- Closes the open end of a lifting beam, so that dirt stays out and nobody meets a sawn steel edge.
- Tube: 120.65 x 82.55 mm outside with 14 mm corner radius, wall 6.35 mm, so the bore is 107.95 x 69.85 with corners of about 7.65 mm.
- Racks pass just above the beam: nothing may stand out past the tube's outline.
- No working load, only knocks from racks and trolleys.
- Fitted once and not removed in service.
- Indoors, dry, 5 to 40 °C.
- 80 a year.

Eighty a year of a simple plug doesn't pay for a mould. I print it in PA12 powder, which is tough enough for knocks and needs no supports inside the hollow.

The face is 6 mm thick and has exactly the tube's outline, with a 3 mm chamfer round the outside so that a rack's edge slides off it. Behind it a plug reaches 20 mm into the bore. It measures 106.75 x 68.65, leaving 0.6 mm all round for adhesive and for the tube's tolerance.

The plug is hollow with 3 mm walls: its job is to locate the cap and give glue area, and a solid block would only add powder and warp as it cools. A 1 mm chamfer on its end helps it into the sawn tube.

The model, in CadQuery:

```python
"""Beam cap."""

import cadquery as cq

BEAM_W, BEAM_H = 120.65, 82.55
BEAM_R = 14
CAP_T = 6
BEAM_WALL, CAP_PLUG, CAP_GLUE = 6.35, 20, 0.6

w, h, r = BEAM_W - 2 * (BEAM_WALL + CAP_GLUE), BEAM_H - 2 * (BEAM_WALL + CAP_GLUE), BEAM_R - BEAM_WALL + 0.5

cap = (
    cq.Workplane("XY")
    .rect(BEAM_W, BEAM_H)
    .extrude(CAP_T)
    .edges("|Z")
    .fillet(BEAM_R)
    .faces(">Z")
    .edges()
    .chamfer(3)
)
plug = (
    cq.Workplane("XY")
    .rect(w, h)
    .extrude(-CAP_PLUG)
    .edges("|Z")
    .fillet(r)
    .faces("<Z")
    .edges()
    .chamfer(1)
)
pocket = (
    cq.Workplane("XY")
    .rect(w - 6, h - 6)
    .extrude(-CAP_PLUG)
    .edges("|Z")
    .fillet(r - 3)
)

result = cap.union(plug).cut(pocket)
```
